The patient's hand control on a knee exerciser needs its front half. It is held, pressed, dropped now and then, and wiped with disinfectant. We make 600 a year.

Heights are from the control's back; positions are from its middle, toward the top.
- Back half: meets at height 11, outline about 78 x 154 mm.
- Circuit board: top at 15.5. Four 2.2 mm tapping screws come through it from behind, at ±23, 60 and ±22, -52.
- Keys: three of 11 mm at -17.4, 0 and 17.4, all at -27; one of 14 mm at 0, -45. They stand on the board, 8 high, on skirts 3 high that must be held down.
- Screen: 50 x 69, centred at 20, top at 23.2.
- Window plate: 2 mm thick, 59 wide from 69 to -43, then 26 tapering to 18 at -57; glued in, top at 23.5. The keys and the screen stand in openings through it, and an unbroken 0.1 mm film glued on top covers them all and keeps disinfectant out.
- Cable sleeve: a 7.4 mm neck through the lower end at height 11.

This is a hand-sized shell with bosses, a recess and many windows, so injection moulding fits. PC-ABS stands up to drops. The wall is 2.2 mm, with 4° draft and rounded front edges for the hand.

I set the front face at 25, so the window plate lies 1.5 mm below the rim and a flat fall does not land on it. A 1.2 mm bevel round the recess lets a cloth reach the edge.

Under the window a 3 mm deck runs from 18.5 to 21.5. Its upper face is the gluing seat. Its lower face stands 3 mm above the board and holds the key skirts down, so the keys need no fasteners. Openings give each key 0.3 mm all round and the screen 0.2 mm.

Four bosses reach down to the board, with 1.7 mm pilot holes for the screws from behind. The lower wall has half of the cable's hole, so the sleeve is trapped when the halves close.

CAD program (build123d, mm):

```python
"""Handset front."""

import functools
import math
from collections import namedtuple
from build123d import *

SIDES = (-1, 1)
DRAFT = 1.5
KEY_D = 11
START_KEY_D = 14
KEY_GAP = 3
KEY_HIGH = 8
HANDSET_PLAN = [(0, 79, 200), (39, 75, 17), (38, -56, 22), (17, -76, 32)]
HANDSET_SEAM, HANDSET_T, HANDSET_WALL = 11, 25, 2.2
LENS_PLAN = [(29.5, 69, 3.5), (29.5, -43, 2), (13, -43, 3), (9, -57, 9)]
LENS_T, LENS_SUNK, LENS_BEVEL, SCREEN, SCREEN_Y = 2, 1.5, 1.2, (50, 69), 20
HANDSET_KEYS, HANDSET_START_KEY = [(k * 17.4, -27) for k in (-1, 0, 1)], (0, -45)
HANDSET_SCREWS = [(s * x, y) for s in SIDES for x, y in ((23, 60), (22, -52))]
RELIEF_D = 10


def cos(angle):
    return math.cos(math.radians(angle))


def tan(angle):
    return math.tan(math.radians(angle))


def both(half):
    """A whole outline, anticlockwise, from its right half listed from top to bottom."""
    return [(-x, y, r) for x, y, r in half] + [p for p in half[::-1] if p[0]]


LENS_FLOOR = HANDSET_T - LENS_SUNK - LENS_T
HANDSET_BOARD_TOP = LENS_FLOOR + LENS_T - KEY_HIGH
Corner = namedtuple("Corner", "entry middle exit radius turn")


def corners(points, closed=True):
    """Where the round of each corner (x, y, radius) begins, peaks and ends."""
    spots, out = [Vector(p[0], p[1]) for p in points], []
    for k, (spot, point) in enumerate(zip(spots, points)):
        if not closed and k in (0, len(spots) - 1):
            out.append(Corner(spot, spot, spot, 0, 0))
            continue
        come, go = (spot - spots[k - 1]).normalized(), (spots[(k + 1) % len(spots)] - spot).normalized()
        turn = math.degrees(math.atan2(come.cross(go).Z, come.dot(go)))
        radius = point[2] if len(point) > 2 else 0
        back = radius * tan(abs(turn) / 2)
        middle = spot + (go - come).normalized() * radius * (1 / cos(turn / 2) - 1) if back else spot
        out.append(Corner(spot - come * back, middle, spot + go * back, radius, turn))
    return out


def outline(points):
    """The face inside a ring of corners (x, y) or (x, y, radius)."""
    ring, edges = corners(points), []
    for before, corner in zip(ring[-1:] + ring, ring):
        if (corner.entry - before.exit).length > 1e-5:
            edges.append(Edge.make_line(before.exit, corner.entry))
        if (corner.exit - corner.entry).length > 1e-5:
            edges.append(Edge.make_three_point_arc(corner.entry, corner.middle, corner.exit))
    face = Face(Wire(edges))
    return face if face.normal_at().Z > 0 else -face


def shifted(points, by, closed=True):
    """The same corners moved to the left of their way: inward, on an anticlockwise ring."""
    spots, out = [Vector(p[0], p[1]) for p in points], []
    for k, (spot, corner) in enumerate(zip(spots, corners(points, closed))):
        way = spot - spots[k - 1] if k or closed else spots[1] - spot
        moved = spot + way.normalized().rotate(Axis.Z, 90 + corner.turn / 2) * by / cos(corner.turn / 2)
        out.append((moved.X, moved.Y, max(corner.radius - by * math.copysign(1, corner.turn), 0) if corner.radius else 0))
    return out


def oblong(width, length, radius, at=(0, 0)):
    return [(at[0] + s * width / 2, at[1] + t * length / 2, radius) for s, t in ((-1, 1), (-1, -1), (1, -1), (1, 1))]


def rod(at, along, d, length, draft=0, mode=Mode.ADD):
    """A round boss or hole from a point; with draft it narrows toward its far end."""
    plane, end = Plane(at, z_dir=along), d / 2 - length * tan(draft)
    add(Solid.make_cone(d / 2, end, length, plane) if draft else Solid.make_cylinder(d / 2, length, plane), mode=mode)


def cored(at, along, d, length, draft=0):
    rod(at, along, d, length, draft, Mode.SUBTRACT)


UP = (0, 0, 1)
HIPWARD = (0, 1, 0)


def key_holes(keys, start_key):
    with Locations(*keys):
        Circle(KEY_D / 2 + 0.3)
    with Locations(start_key):
        Circle(START_KEY_D / 2 + 0.3)


@functools.cache
def handset_body(front, inset=0):
    face = Plane.XY.offset(HANDSET_SEAM) * outline(shifted(both(HANDSET_PLAN), inset))
    with BuildPart() as body:
        extrude(face if front else -face, (HANDSET_T - HANDSET_SEAM if front else HANDSET_SEAM) - inset, taper=4)
        fillet(body.faces().sort_by(Axis.Z)[-1 if front else 0].edges(), 6 - inset)
    return body.part


HANDSET_END = HANDSET_PLAN[-1][1]


def relief_hole():
    with BuildPart() as hole:
        rod((0, HANDSET_END - 5, HANDSET_SEAM), HIPWARD, RELIEF_D - 2.5, 10)
    return hole.part


def lens_windows():
    with BuildSketch() as sketch:
        key_holes(HANDSET_KEYS, HANDSET_START_KEY)
        add(outline(oblong(SCREEN[0] + 0.4, SCREEN[1] + 0.4, 0.5, (0, SCREEN_Y))))
    return sketch.sketch


under = HANDSET_BOARD_TOP + KEY_GAP
with BuildPart() as part:
    add(handset_body(True))
    add(handset_body(True, HANDSET_WALL), mode=Mode.SUBTRACT)
    extrude(Plane.XY.offset(under) * outline(shifted(both(LENS_PLAN), -1.8)), HANDSET_T - 1 - under, taper=-DRAFT)
    for spot in HANDSET_SCREWS:
        rod((*spot, HANDSET_BOARD_TOP), UP, 5, HANDSET_T - 1.5 - HANDSET_BOARD_TOP, -DRAFT)
        cored((*spot, HANDSET_BOARD_TOP), UP, 1.7, LENS_FLOOR - HANDSET_BOARD_TOP)
    extrude(Plane.XY.offset(LENS_FLOOR) * outline(shifted(both(LENS_PLAN), -0.2)), HANDSET_T - LENS_FLOOR, mode=Mode.SUBTRACT)
    extrude(-(Plane.XY.offset(HANDSET_T) * outline(shifted(both(LENS_PLAN), -0.2 - LENS_BEVEL))), LENS_BEVEL, taper=45, mode=Mode.SUBTRACT)
    extrude(Plane.XY.offset(under) * lens_windows(), LENS_FLOOR - under, mode=Mode.SUBTRACT)
    add(relief_hole(), mode=Mode.SUBTRACT)

result = part.part
```
